- Front half of a small air piston. It traps a ring magnet, closes a gasket's gland and holds a bumper.
- Datum: z = 0 on the face toward the magnet.
- At z = 0: the piston's hub bears between 6.6 and 8.25 mm diameter. Round it lies a brittle magnet, 14 mm outside and 9 mm inside, with its face 0.1 mm short of the plate, at z = -0.1. The gasket sits inside the hub, on the rod.
- Rod: 4.48 mm spigot through the plate; its 5.96 mm shoulder bears at z = 2.7.
- Bumper: 13 mm across and 1.5 mm thick, snapped on by hand. Its hole is 7.6 mm for the first 0.7 mm, then 8.8 mm. It must sit with its face at z = 3.
- Cylinder bore 15 mm. The front wall, which the bumper strikes, has a pocket round the rod, 9 mm across and 1 mm deep. The bumper gives 0.5 mm at full speed and load.
- Clamped with 1,250 N; the bumper brings knocks of 470 N, and return knocks through the rod add 324 N to the clamping.
- 1,000 needed a year.

Clamping force and bumper knock meet in this thin disc. It is turned from brass C360, which cuts cleanly.

The rim is 1.5 mm thick. The bumper presses about 1.3 mm outside the hub's edge, so the rim bends with 470 × 1.3 / (π × 8.25) ≈ 24 N mm per mm, or about 64 MPa. That is small for this brass. The rod's shoulder bears on about 9 mm², giving 138 MPa from the preload and about 175 MPa in a return knock, still below the bar's yield of about 310 MPa.

A 4.5 mm hole centres the plate on the spigot. The boss has a 7.6 mm neck and an 8.4 mm barb with a bevelled edge, over which the bumper snaps. It ends 0.3 mm below the bumper's face. When the bumper gives 0.5 mm, the boss dips 0.2 mm into the front wall's pocket and stays 0.8 mm off its floor. The 14.9 mm rim clears the bore by 0.05 mm all round.

The part in CadQuery (millimetres):

```python
"""Piston plate. z = 0 is the face toward the magnet."""

import cadquery as cq

EDGE = 0.3  # broken edges and lead-ins
PISTON_D = 14.9
PLATE_T = 1.5
PILOT_HOLE = 4.5
PILOT_EDGE = 0.2
NECK_D, NECK_L, BARB_D, BARB_L = 7.6, 0.7, 8.4, 0.5  # the boss that a bumper snaps on
BOSS_L = NECK_L + BARB_L


def half_section(points):
    """A sketch through (diameter, z) points, to be revolved about Z."""
    return cq.Workplane("XZ").polyline([(d / 2, z) for d, z in points]).close()


def bumper_boss(face, way):
    """The neck and barb that hold a bumper, from the piston's face outward."""
    return [
        (NECK_D, face),
        (NECK_D, face + way * NECK_L),
        (BARB_D, face + way * NECK_L),
        (BARB_D, face + way * (BOSS_L - EDGE)),
        (BARB_D - 2 * EDGE, face + way * BOSS_L),
    ]


top = PLATE_T + BOSS_L
plate = half_section(
    [
        (PILOT_HOLE, 0),
        (PISTON_D - 2 * EDGE, 0),
        (PISTON_D, EDGE),
        (PISTON_D, PLATE_T - EDGE),
        (PISTON_D - 2 * EDGE, PLATE_T),
        *bumper_boss(PLATE_T, 1),
        (PILOT_HOLE + 2 * PILOT_EDGE, top),
        (PILOT_HOLE, top - PILOT_EDGE),
    ]
).revolve(360, (0, 0, 0), (0, 1, 0))

result = plate
```
